Two battery packs, each 76 wide, 190 long, 65 mm high and 2 kg, ride side by side on top of a drone's spray tank, long sides fore and aft, and are swapped after every flight. Design what they sit on. From the middle of the packs, four M4 inserts in the tank lie 86 mm to each side and 80 mm fore and aft; they stand 3 mm above the roof, and each may be 1.5 mm out of place, toward the middle of the four or away from it, since tanks shrink unevenly. Two straps, 25 x 1.5 mm, go round both packs 45 mm fore and aft of the middle. The packs rest on two rubber strips, 140 x 12 x 2 mm, set across them 84 mm fore and aft. They must not slide when the aircraft brakes or lands hard.

Braking pushes 4 kg of battery fore and aft, and straps alone would let it creep. A shallow channel stops it: 1.5 mm 5052-H32, laser-cut and bent up at both ends. The lips stand 14 mm above the floor, 12 mm above the rubber, and are 192 mm apart, so each pack has 1 mm at either end. A crew member lifts a pack over the lip and draws it out.

The plate is 196 mm wide, which puts the screws outside the packs. Their holes are slots that point at the middle, to follow the inserts' scatter. Four more slots, 31 x 5 mm, stand close beside the packs. The straps go down through them and cross under the plate, in the 3 mm that the inserts leave above the tank.

Four windows of 54 x 60 mm save 51 g. They end short of the rubber strips, which lie on solid sheet.

The part in build123d (millimetres):

```python
"""Battery plate. The middle of the packs is at x = 0, y = -20, with +y forward; the plate's underside is at z = 0."""

import math
from build123d import *

CLEAR = {3: 3.4, 4: 4.5, 5: 5.5, 6: 6.6}  # ISO 273 clearance holes
INSERT_FLOAT = 1.5
TRAY_INSERTS = [(x, y) for x in (-86, 86) for y in (-100, 60)]
PACK_W = 76
PACK_L = 190
PACK_Y = -20
TRAY_W = 196
TRAY_L = PACK_L + 2
TRAY_T = 1.5
TRAY_LIP = 14
TRAY_CORNER_R = 5
STRAP_W, STRAP_T, STRAP_PITCH = 25, 1.5, 90
SUB = Mode.SUBTRACT


def insert_slots(points):
    """Short slots that point at the middle of a pattern of the tank's inserts, which shrinks unevenly from tank to tank."""
    middle = sum(map(Vector, points), Vector()) / len(points)
    with BuildSketch(mode=Mode.PRIVATE) as s:
        for x, y in points:
            with Locations((x, y)):
                SlotCenterToCenter(2 * INSERT_FLOAT, CLEAR[4], rotation=math.degrees(math.atan2(y - middle.Y, x - middle.X)))
    return s.sketch


STRAP_X = PACK_W + 0.5 + STRAP_T / 2


def tray_openings():
    with BuildSketch(mode=Mode.PRIVATE) as s:
        with Locations((0, PACK_Y)):
            with GridLocations(2 * STRAP_X, STRAP_PITCH, 2, 2):
                SlotCenterToCenter(STRAP_W + 1, 5, rotation=90)
            with GridLocations(PACK_W - 6, STRAP_PITCH, 2, 2):
                RectangleRounded(54, 60, 10)
        add(insert_slots(TRAY_INSERTS))
    return s.sketch


with BuildPart() as p:
    with BuildSketch(Plane.YZ) as channel:
        with Locations((PACK_Y, 0)):
            RectangleRounded(TRAY_L + 2 * TRAY_T, 4 * TRAY_LIP, 2 * TRAY_T, align=(Align.CENTER, Align.MIN))
        with Locations((PACK_Y, TRAY_T)):
            RectangleRounded(TRAY_L, 4 * TRAY_LIP, TRAY_T, align=(Align.CENTER, Align.MIN), mode=SUB)
        Rectangle(2 * TRAY_L, 2 * (TRAY_T + TRAY_LIP), mode=Mode.INTERSECT)
    extrude(channel.sketch, TRAY_W / 2, both=True)
    fillet(p.edges().filter_by(Axis.Y).group_by(Axis.Z)[-1], TRAY_CORNER_R)
    extrude(tray_openings(), TRAY_T, both=True, mode=SUB)

result = p.part
```
